A fine adjusting screw needs its nut, and the same piece must carry the motor housing. Datum: the screw axis, with z = 0 at the end toward the load.

- Screw: ground journal Ø3.96 from z −12.7 to 12.2, then thread M4.5 x 0.25 from z 12.5 to 24.5, then a Ø5.5 hub. All this moves ±2 mm, or ±2.7 mm at the stops.
- Bracket: Ø10 bore from z 0 to 11, with a split jaw that squeezes from z 3 to 11 and takes the thrust.
- Motor housing: Ø10 bore from z 12.5 to 21.5, put on from the load end and bonded. An M2 screw at z 16.5 can stop rotation.
- A light spring, Ø6.8, starts at the outer end and surrounds the hub.

Thrust is 11 N running and about 50 N if the motor stalls. Speed 960 rpm, greased. The yearly need is 300.

Stainless thread on phosphor bronze, with grease, runs without seizing. I turn the sleeve from bar and cut guide and thread in one chucking, because any offset between them would bind a 0.25 mm pitch.

The outside is Ø9.97 in both bores, 22.5 mm long, with a Ø11.6 flange that stops the motor housing from sliding outward. The flange holds it that way only, and the bore leaves 0.03 mm of play, so adhesive between barrel and bore fixes the housing.

The inside is arranged round the jaw. A Ø4 guide, 3 mm long, ends where the squeeze begins. Then follows a Ø4.2 relief to z 9, so the jaw closes mostly on free bore. The thread runs from z 9 to 20.5. Its first 2 mm lie under the jaw, but in normal travel the screw enters only 0.5 mm of them. Engagement is 6 to 10 mm.

A Ø7 recess, 2 mm deep, seats the spring and lets the hub in at the inner stop. A shallow Ø2.2 hole receives the M2 screw's end as a key.

The part in FreeCAD (millimetres):

```python
"""Nut sleeve. The lead screw's guide and nut. The jaw grips between the two and over the first 2 mm of thread; the M2 screw keys the sleeve to the motor housing."""

import FreeCAD as App
import Part
from FreeCAD import Vector

M2 = 2
CLEAR = {M2: 2.2}
EDGE = 0.3
HALF = 30
BRACKET_L = 21
CLAMP_BORE = 10
CLAMP_DEPTH = 11
BRACKET_W = HALF + BRACKET_L
BODY_W = 52.5
NOSE_WALL = 9
SCALE_SCREW_Z = 4
LEAD_D, NUT_THREAD_L, NUT_CORE_D = 4.5, 11.5, 4.2  # M4.5x0.25
GUIDE_D, GUIDE_L, KEY_DEPTH = 4, 3, 1.3
SLEEVE_W = BRACKET_W - CLAMP_DEPTH
BARREL_D, SLEEVE_NECK_D, SLEEVE_FLANGE_D, SLEEVE_FLANGE_T = 9.97, 9, 11.6, 1
SLEEVE_L = BODY_W + NOSE_WALL + SLEEVE_FLANGE_T - SLEEVE_W
VANE_SEAT_D = 7
VANE_SEAT_DEPTH = 2


def turned(*steps):
    """The half section through (diameter, z) points, to revolve about Z."""
    points = [Vector(d / 2, 0, z) for d, z in steps]
    return Part.Face(Part.makePolygon(points + points[:1]))


seat, flange, mouth = BODY_W - SLEEVE_W, SLEEVE_L - SLEEVE_FLANGE_T, SLEEVE_L - VANE_SEAT_DEPTH
section = turned((GUIDE_D, 0), (BARREL_D - 2 * EDGE, 0), (BARREL_D, EDGE), (BARREL_D, CLAMP_DEPTH),
                 (SLEEVE_NECK_D, CLAMP_DEPTH), (SLEEVE_NECK_D, seat), (BARREL_D, seat), (BARREL_D, flange),
                 (SLEEVE_FLANGE_D, flange), (SLEEVE_FLANGE_D, SLEEVE_L), (VANE_SEAT_D, SLEEVE_L), (VANE_SEAT_D, mouth),
                 (LEAD_D, mouth), (LEAD_D, mouth - NUT_THREAD_L), (NUT_CORE_D, mouth - NUT_THREAD_L),
                 (NUT_CORE_D, GUIDE_L), (GUIDE_D, GUIDE_L))
sleeve = section.revolve(Vector(0, 0, 0), Vector(0, 0, 1), 360)
sleeve = sleeve.cut(Part.makeCylinder(CLEAR[M2] / 2, KEY_DEPTH,
                                      Vector(0, -CLAMP_BORE / 2, seat + SCALE_SCREW_Z), Vector(0, 1, 0)))

result = sleeve
Part.show(result)
```
